An electric aircraft's charging socket sits on a bracket whose foot stands on the rear of a partition only 0.5 mm thick. Design the part that takes the push of the plug from that foot to the airframe.

Datum: the outer rear edge of an upright 80 × 40 mm aluminium box post, at the socket's height. The partition lies on the post's rear face.
- The bracket's two M5 screws pass through the partition about 205 mm outboard of the datum, 67 mm apart in height.
- The plug pushes inboard with up to 200 N, on a line 120 mm behind the partition.
- The post's side face, 80 mm deep, is free. Its rear face is taken by other bolts.
- The part must be on the cabin side of the partition.
- Needed: 100 a year.

The push acts 120 mm off the partition, so the foot wants to turn with 200 × 0.12 = 24 N m. A 0.5 mm sheet can't take that. A plate 100 mm wide and 4 mm thick, with the two screw holes taken out, sees about 100 MPa, roughly half the yield of 5052-H32.

The plate lies flat against the partition, and the bracket's screws clamp foot, partition and stay together. It runs 220 mm outboard of the post, far enough to surround the screws.

The post's rear face is taken, so one fold turns the plate forward along the side face. That leg is 58 mm deep and has two blind rivets, 70 mm apart, on the middle of the post.

Left flat, though, the plate is strong but too limp. Its second moment is 100 × 4³ / 12 = 533 mm⁴, so over the 205 mm from post to screws 24 N m tips the foot by 24,000 × 205 / (70,000 × 533) = 0.13 rad, or 7.6°. The socket, 120 mm off, then gives way by 16 mm. So the plate has a lip along its upper and its lower edge, folded forward to a depth of 20 mm. The lips stand outside the 100 mm, which makes the stay 118 mm high there, and end 15 mm short of the post, clear of the fold to the leg.

Where the lips run, the second moment is about 13,200 mm⁴, some 25 times that of the flat plate. That stretch now tips the foot by 24,000 × 190 / (70,000 × 13,200) = 0.005 rad, and the fold and the leg, which have no lips, add about 0.018 rad. The stay's share of the give at the socket is then about 3 mm. Laser cutting and three bends suit 100 a year.

CAD program (CadQuery, mm):

```python
"""Inlet stay, drawn in the aircraft's axes: x to port, y aft, z up. The brief's datum lies at x = -405, y = 370, z = 1410."""

import math
import cadquery as cq

POD = [(586, -1000, -750, -550, 16, 2.4, 2.4), (596, -1305, -700, -215, 370, 3.4, 3.2), (640, -1430, -620, 30, 545, 4.8, 3.5),
       (760, -1470, -480, 295, 640, 5, 3.6), (920, -1490, -330, 540, 668, 5, 3.6), (1120, -1502, -230, 740, 685, 5, 3.6),
       (1380, -1338, -200, 910, 705, 5, 3.6), (1650, -1068, -200, 960, 695, 5, 3.6), (1830, -820, -200, 975, 680, 5, 3.6),
       (1905, -710, -200, 990, 662, 4.8, 3.6), (1935, -645, -130, 875, 630, 4.3, 3.6), (1952, -604, -50, 798, 614, 4, 3.4),
       (1980, -600, -50, 790, 610, 4, 3.4)]
RIDGE, RIDGE_W = 2.5, 400  # a faint ridge along the middle gives the halves their draft
HATCH_AT = (490, 1410)
INLET_SUNK = 6
INLET_NECK = 30
INLET_FLANGE = (90, 5)
BRACKET_T = 3
BRACKET_W = 100
BRACKET_FOOT = 50
INLET_STAY_T, INLET_STAY_X, INLET_STAY_LEG, INLET_STAY_PITCH = 4, 625, 58, 70  # it takes the push of the plug from the bracket to a post
INLET_STAY_LIP = (20, 15)  # lips along its upper and lower edges stiffen it: depth, and distance from the post
FRAME = (40, 80)
FRAME_X = 385
POST_Y = 330
BULKHEAD_T = 0.5
BULKHEAD_Y = POST_Y + FRAME[1] / 2
RIVET_HOLE = 4.9
CLEAR = {3: 3.4, 4: 4.5, 5: 5.5, 6: 6.6, 8: 9, 10: 10.2, 12: 12.2}


def faired(rows, count, ease):
    """Rows on the cubic B-spline that the given rows control, closer together at its ends."""
    spans, out = len(rows) - 3, []
    knots = [0] * 3 + list(range(spans + 1)) + [spans] * 3
    for i in range(count):
        t = spans * (i / (count - 1) - ease * math.sin(2 * math.pi * i / (count - 1)))
        k = min(int(t), spans - 1)
        d = list(rows[k:k + 4])
        for r in (1, 2, 3):
            for j in range(3, r - 1, -1):
                a = (t - knots[k + j]) / (knots[k + j + 4 - r] - knots[k + j])
                d[j] = [p + (q - p) * a for p, q in zip(d[j - 1], d[j])]
        out.append(d[3])
    return out


def superellipse(c, s, n):
    return (abs(c) ** n + abs(s) ** n) ** (-1 / n)


def waterline(z, front, mid, rear, half, ahead, behind, count=56):
    ring = []
    for k in range(count):
        c, s = -math.sin(2 * math.pi * k / count), math.cos(2 * math.pi * k / count)
        n, long = (ahead, mid - front) if s < 0 else (behind, rear - mid)
        r = superellipse(c, s, n)
        ring.append(cq.Vector(half * r * c, mid + long * r * s, z))
    return ring


def ridge(x):
    return math.tan(math.radians(RIDGE)) * max(0, RIDGE_W - abs(x)) ** 2 / (2 * RIDGE_W)


def normals(net, capped):
    """The outward normals of a skin. Its rings run upward; ring number capped is flat, the other ends are upright."""
    out, last = [], len(net) - 1
    for j, ring in enumerate(net):
        rises = [b - a if 0 < j < last else cq.Vector(0, 0, 1) for a, b in zip(net[max(j - 1, 0)], net[min(j + 1, last)])]
        out.append([cq.Vector(0, 0, 1 if j else -1) if j == capped else (ring[(k + 1) % len(ring)] - ring[k - 1]).cross(rise).normalized() for k, rise in enumerate(rises)])
    return out


def loop(ring):
    return cq.Wire.assembleEdges([cq.Edge.makeSpline(ring, periodic=True, parameters=list(range(len(ring) + 1)))])


def pod_net():
    net = [waterline(*row) for row in faired(POD, 31, 0.12)]
    return [[p + n * ridge(p.x if j else 0) for p, n in zip(*rows)] for j, rows in enumerate(zip(net, normals(net, 0)))]


# the place of the hatch's hole on the starboard skin, with z along the outward normal and x running forward
pod = cq.Solid.makeLoft([loop(ring) for ring in pod_net()])
sight = cq.Edge.makeLine(cq.Vector(0, *HATCH_AT), cq.Vector(-1000, *HATCH_AT))
hit = min(sight.intersect(pod).Vertices(), key=lambda v: v.X).Center()
n = cq.Workplane(obj=pod).faces("%BSPLINE").val().normalAt(hit)
forward = cq.Vector(0, -1, 0)
HATCH_HOLE_AT = cq.Location(cq.Plane(hit, forward - n * n.dot(forward), n))

BULKHEAD_BACK = BULKHEAD_Y + BULKHEAD_T
INLET_SEAT = -INLET_SUNK - INLET_NECK - INLET_FLANGE[1]
INLET_LEAN = math.degrees(math.asin(n.y))
BRACKET_FOLD = (HATCH_AT[0] - BULKHEAD_BACK - BRACKET_T / 2) / math.cos(math.radians(INLET_LEAN)) + (INLET_SEAT - BRACKET_T / 2) * math.tan(math.radians(INLET_LEAN))
BRACKET_FOOT_AT = HATCH_HOLE_AT * cq.Location((BRACKET_FOLD, 0, INLET_SEAT - BRACKET_T / 2), (0, 1, 0), INLET_LEAN - 90)
BRACKET_SCREWS = [BRACKET_FOOT_AT * cq.Location((-BRACKET_FOOT + 15, s * BRACKET_W / 3, BRACKET_T / 2)) for s in (1, -1)]
INLET_STAY_Z = round(BRACKET_FOOT_AT.toTuple()[0][2])

post_x = -FRAME_X - FRAME[0] / 2
low, high = (INLET_STAY_Z + s * (BRACKET_W / 2 + 2 * INLET_STAY_T + 1) for s in (-1, 1))  # the lips' folds begin at the plate's edges
front = BULKHEAD_Y - INLET_STAY_LIP[0]
t = INLET_STAY_T
r = t + 1  # inside the folds
R = r + t

# plate and leg
stay = (
    cq.Workplane("XY", origin=(0, 0, INLET_STAY_Z))
    .moveTo(-INLET_STAY_X, BULKHEAD_Y)
    .lineTo(post_x - R, BULKHEAD_Y)
    .tangentArcPoint((R, -R))
    .lineTo(post_x, BULKHEAD_Y - INLET_STAY_LEG)
    .lineTo(post_x - t, BULKHEAD_Y - INLET_STAY_LEG)
    .lineTo(post_x - t, BULKHEAD_Y - R)
    .tangentArcPoint((-r, r))
    .lineTo(-INLET_STAY_X, BULKHEAD_Y - t)
    .close()
    .extrude(BRACKET_W / 2, both=True)
)

# plate and lips
lips = (
    cq.Workplane("YZ", origin=(-INLET_STAY_X, 0, 0))
    .moveTo(front, low)
    .lineTo(BULKHEAD_Y - R, low)
    .tangentArcPoint((R, R))
    .lineTo(BULKHEAD_Y, high - R)
    .tangentArcPoint((-R, R))
    .lineTo(front, high)
    .lineTo(front, high - t)
    .lineTo(BULKHEAD_Y - R, high - t)
    .tangentArcPoint((r, -r))
    .lineTo(BULKHEAD_Y - t, low + R)
    .tangentArcPoint((-r, -r))
    .lineTo(front, low + t)
    .close()
    .extrude(INLET_STAY_X + post_x - INLET_STAY_LIP[1])
)
stay = stay.union(lips)

# screws of the bracket
for at in BRACKET_SCREWS:
    stay = stay.cut(cq.Workplane(cq.Plane(at)).circle(CLEAR[5] / 2).extrude(-10))

# rivets to the post
rivets = (
    cq.Workplane("YZ", origin=(post_x, POST_Y, INLET_STAY_Z))
    .pushPoints([(0, s * INLET_STAY_PITCH / 2) for s in (1, -1)])
    .circle(RIVET_HOLE / 2)
    .extrude(-INLET_STAY_T - 1)
)
stay = stay.cut(rivets)

result = stay
```
